- Carries a small servo motor in a robot's forearm and lets a fitter tension its toothed belt.
- Datum: the motor's axis. X runs across the forearm, Y along it, in the direction of the belt.
- Motor: 40 mm square face, 30 mm pilot standing out 3 mm, two M4 screws opposite each other on a 46 mm circle at 45°. The screws reach 5 mm beyond the motor's flange.
- Forearm: a ledge with a 44 mm wide opening for the motor, and M5 threads at X = ±28 mm.
- The walls of the belt room are 79 mm apart in X.
- The pulley begins 6 mm from the motor's face.
- Adjustment: 2 mm each way along Y.
- Peak motor torque 0.96 N m on a pulley of 15.3 mm pitch radius.
- 800 a year.

The belt pulls with only 0.96 / 0.0153 = 63 N at peak, so threads and clearances set the sizes. The plate is 4.76 mm S235: enough for nearly seven turns of M4, yet 1.2 mm short of the pulley.

It measures 72 by 44 mm. The length bridges the 44 mm opening and fits between walls 79 mm apart; the width leaves 3.7 mm of steel beside the M4 threads. A 30.3 mm hole centres the motor on its pilot. Two slots, 5.5 mm wide, let the plate move 2 mm each way along the forearm, and the M5 screws then clamp it.

Every feature goes straight through, so a laser cuts the whole blank. The two threads are tapped in a jig, and zinc protects the steel.

The part in build123d (millimetres):

```python
"""Motor plate."""

import math
from build123d import *

CLEAR = {3: 3.4, 4: 4.5, 5: 5.5, 6: 6.6, 8: 9, 10: 11, 16: 18}
THICK_SHEET = 4.76
MOTOR_PLATE_L, MOTOR_PLATE_W, PLATE_TRAVEL = 72, 44, 2
ROLL_FRAME = "short 60"
FRAME = {80: (80, 70, 90, 6, 19, 28, 8, 36, 24), 60: (60, 50, 70, 5, 14, 30, 6, 36, 24), ROLL_FRAME: (60, 50, 70, 5, 14, 16, 6, 36, 24),
         40: (40, 30, 46, 4, 8, 16, 5, 28, 20)}


def ring(count, d, start=0):
    """Places on a bolt circle."""
    return [polar(d / 2, start + k * 360 / count) for k in range(count)]


def polar(r, angle):
    return r * math.cos(math.radians(angle)), r * math.sin(math.radians(angle))


PLATE_SLOTS = [(-28, 0), (28, 0)]


def facing_z(z, x=0, y=0, way=1):
    return Plane((x, y, z), x_dir=(1, 0, 0), z_dir=(0, 0, way))


XY = Plane.XY


def outline(*corners):
    """A sketch through corners (x, y), rounded where a radius follows."""
    points, runs = [Vector(*c[:2]) for c in corners], []
    for k, (corner, p) in enumerate(zip(corners, points)):
        if len(corner) == 2:
            runs.append([p])
            continue
        a, b = (points[k - 1] - p).normalized(), (points[(k + 1) % len(points)] - p).normalized()
        half = math.acos(a.dot(b)) / 2
        leg, rise = corner[2] / math.tan(half), corner[2] / math.sin(half) - corner[2]
        runs.append([p + a * leg, p + (a + b).normalized() * rise, p + b * leg])
    return joined(runs)


def joined(runs):
    """A sketch of arcs (three points) and corners (one), with straights between them."""
    edges = []
    for run, following in zip(runs, runs[1:] + runs[:1]):
        if len(run) == 3:
            edges.append(Edge.make_three_point_arc(*run))
        if (run[-1] - following[0]).length > 1e-6:
            edges.append(Edge.make_line(run[-1], following[0]))
    face = Face(Wire(edges))
    return face if face.normal_at().Z > 0 else joined([run[::-1] for run in runs[::-1]])


def wrap(*circles):
    """The sketch that a band makes round circles (x, y, r), taken anticlockwise."""
    leave = [math.degrees(math.atan2(b[1] - a[1], b[0] - a[0]) - math.acos((a[2] - b[2]) / math.dist(a[:2], b[:2])))
             for a, b in zip(circles, circles[1:] + circles[:1])]
    return joined([[Vector(x, y) + Vector(*polar(r, leave[k - 1] + f * ((leave[k] - leave[k - 1]) % 360))) for f in (0, 0.5, 1)]
                   for k, (x, y, r) in enumerate(circles)])


def disc(d, x=0, y=0):
    return Face(Wire.make_circle(d / 2, facing_z(0, x, y)))


def oblong(length, width, r=0, x=0, y=0):
    return outline(*((x + i * length / 2, y + j * width / 2, r)[:3 if r else 2] for i, j in ((-1, -1), (1, -1), (1, 1), (-1, 1))))


def pad(face, sketch, height):
    extrude(face * sketch, height, dir=face.z_dir)


def pocket(face, sketch, depth):
    extrude(face * sketch, depth, dir=-face.z_dir, mode=Mode.SUBTRACT)


def drill(face, spots, d, depth):
    extrude([face * disc(d, x, y) for x, y in spots], depth, dir=-face.z_dir, mode=Mode.SUBTRACT)


def motor_screws(frame):
    return ring(4, FRAME[frame][2], 45)[::2 if frame == 40 else 1]


def flat_piece(sketch, thickness, spots, d, window=None):
    with BuildPart() as piece:
        pad(XY, sketch, thickness)
        drill(facing_z(thickness), spots, d, thickness)
        if window:
            pocket(facing_z(thickness), window, thickness)
    return piece.part


sketch = oblong(MOTOR_PLATE_L, MOTOR_PLATE_W, 12)
frame = 40
slots = PLATE_SLOTS
travel = PLATE_TRAVEL

with BuildPart() as plate:
    add(flat_piece(sketch, THICK_SHEET, motor_screws(frame), FRAME[frame][3], disc(FRAME[frame][1] + 0.3)))
    for x, y in slots:
        pocket(facing_z(THICK_SHEET), wrap((x, y - travel, CLEAR[5] / 2), (x, y + travel, CLEAR[5] / 2)), THICK_SHEET)

result = plate.part
```
